Holds a plastic ball cover and its rubber wiper in a pocket under a moving table, and scrapes the rail ahead of them. The table carries on in front, so there is no end face to screw to.

- Datum: the cover's outer face, rail centreline, ball plane; x points away from the cover.
- Pocket: 44 mm wide, roof at z 5.3, free to x 11.
- M2 threads in the roof at x 6.5, y ±19.3, reached from below.
- Cover: pilot holes for 2 mm screws at y ±19.7, z 1.3.
- Rail: 29 mm wide, top at z 3, raceways for 3 mm balls at y ±15, z 0. It must pass without contact.
- The cover has to be pushed hard against the pocket's end wall, where the ball rows end, before it is fixed.
- Dust and light swarf. 3,000 a year.

With only the pocket's roof to hold on to, the plate needs feet. It is 1 mm 304 stainless, laser cut flat, with two tabs bent forward to lie against the roof. Each tab is 4.4 mm wide and ends at x 9.5, inside the pocket. Reliefs 1 mm wide beside the tabs let them bend without tearing the face.

The tab holes are 2.4 mm for M2 screws. That play lets the fitter push the cover home against the pocket's end wall before tightening. The holes are drilled after bending, so errors of the bend do not move them.

The face is 43.6 mm wide and clears the rail by 0.4 mm at the sides and on top. A 1.8 mm round tooth reaches into each raceway. Two countersunk holes take the cover's screws. The countersinks end only 0.2 mm below the start of the bend, which would pull them out of shape, so these holes too are drilled and countersunk after bending. The tabs stand 3 mm above the holes' centres, so the countersink must be slimmer than 6 mm.

CAD program (OpenSCAD, mm):

```openscad
// Front scraper.

$fn = 96;

RAIL_W = 29;
RAIL_TOP = 3;
ROW_Y = 15;
TABLE_BOTTOM = -2.5;
POCKET_TOP = 5.3;
COVER_SCREW_Y = 19.7;
COVER_SCREW_Z = 1.3;
COVER_GAP = 0.1;
COVER_TOP = POCKET_TOP - COVER_GAP;
TOOTH_D = 1.8;  // reaches into the raceway
SMALL_CLEAR = 2.4;
FRONT_T = 1;
FRONT_BEND_R = 1;
FRONT_W = 43.6;
FRONT_GAP = 0.4;
FRONT_SINK_D = 3.6;
FRONT_NOTCH_TOP = RAIL_TOP + FRONT_GAP;
TAB_Y = 19.3;
TAB_W = 4.4;
TAB_L = 9.5;
TAB_R = 1.2;
TAB_RELIEF = 1;
TAB_HOLE_X = 6.5;
TAB_HOLE_D = 2.4;
SIDES = [-1, 1];
eps = 0.01;

// An outline that straddles the rail, with a tooth in each raceway.
module straddle(width, bottom, top, notch_w, notch_top, tooth_d) {
    difference() {
        translate([-width / 2, bottom]) square([width, top - bottom]);
        translate([-notch_w / 2, bottom - eps]) square([notch_w, notch_top - bottom + eps]);
    }
    for (s = SIDES) translate([s * ROW_Y, 0]) circle(d = tooth_d);
}

BEND_Z = POCKET_TOP - FRONT_T - FRONT_BEND_R;  // where the front scraper's tabs leave its face

// The upright part of the front scraper, with a relief beside each tab.
module front_scraper_face() {
    difference() {
        straddle(FRONT_W, TABLE_BOTTOM, COVER_TOP, RAIL_W + 2 * FRONT_GAP, FRONT_NOTCH_TOP, TOOTH_D);
        for (s = SIDES) {
            translate([s * TAB_Y - (TAB_W + TAB_RELIEF) / 2, BEND_Z])
                square([TAB_W + TAB_RELIEF, POCKET_TOP]);
            translate([s * (TAB_Y - (TAB_W + TAB_RELIEF) / 2), BEND_Z - TAB_RELIEF / 2])
                hull() {
                    circle(d = TAB_RELIEF);
                    translate([0, POCKET_TOP - TAB_RELIEF]) circle(d = TAB_RELIEF);
                }
        }
    }
}

// A countersunk screw hole along x, sunk from the front of the face.
module screw_hole() {
    sink = (FRONT_SINK_D - SMALL_CLEAR) / 2;
    rotate([0, 90, 0]) {
        translate([0, 0, -eps]) cylinder(d = SMALL_CLEAR, h = FRONT_T + 2 * eps);
        translate([0, 0, FRONT_T - sink])
            cylinder(r1 = SMALL_CLEAR / 2, r2 = FRONT_SINK_D / 2 + eps, h = sink + eps);
    }
}

root = FRONT_T + FRONT_BEND_R;

function bend(r, from, to) = [
    for (i = [0 : 24]) let (a = from + (to - from) * i / 24)
        [root + r * cos(a), BEND_Z + r * sin(a)]
];

// The bent strip, seen from the side.
module tab_profile() {
    polygon(concat(
        [[0, BEND_Z - eps]],
        bend(root, 180, 90),
        [[TAB_L + eps, POCKET_TOP], [TAB_L + eps, POCKET_TOP - FRONT_T]],
        bend(FRONT_BEND_R, 90, 180),
        [[FRONT_T, BEND_Z - eps]]
    ));
}

// The tab seen from above, with rounded outer corners and its screw hole.
module tab_plan() {
    difference() {
        hull() {
            translate([-eps, -TAB_W / 2]) square([root, TAB_W]);
            for (s = SIDES) translate([TAB_L - TAB_R, s * (TAB_W / 2 - TAB_R)]) circle(TAB_R);
        }
        translate([TAB_HOLE_X, 0]) circle(d = TAB_HOLE_D);
    }
}

module tab() {
    intersection() {
        rotate([90, 0, 0]) linear_extrude(TAB_W + 2, center = true) tab_profile();
        translate([0, 0, BEND_Z - 1]) linear_extrude(POCKET_TOP - BEND_Z + 2) tab_plan();
    }
}

difference() {
    rotate([90, 0, 90]) linear_extrude(FRONT_T) front_scraper_face();
    for (s = SIDES) translate([0, s * COVER_SCREW_Y, COVER_SCREW_Z]) screw_hole();
}
for (s = SIDES) translate([0, s * TAB_Y, 0]) tab();
```
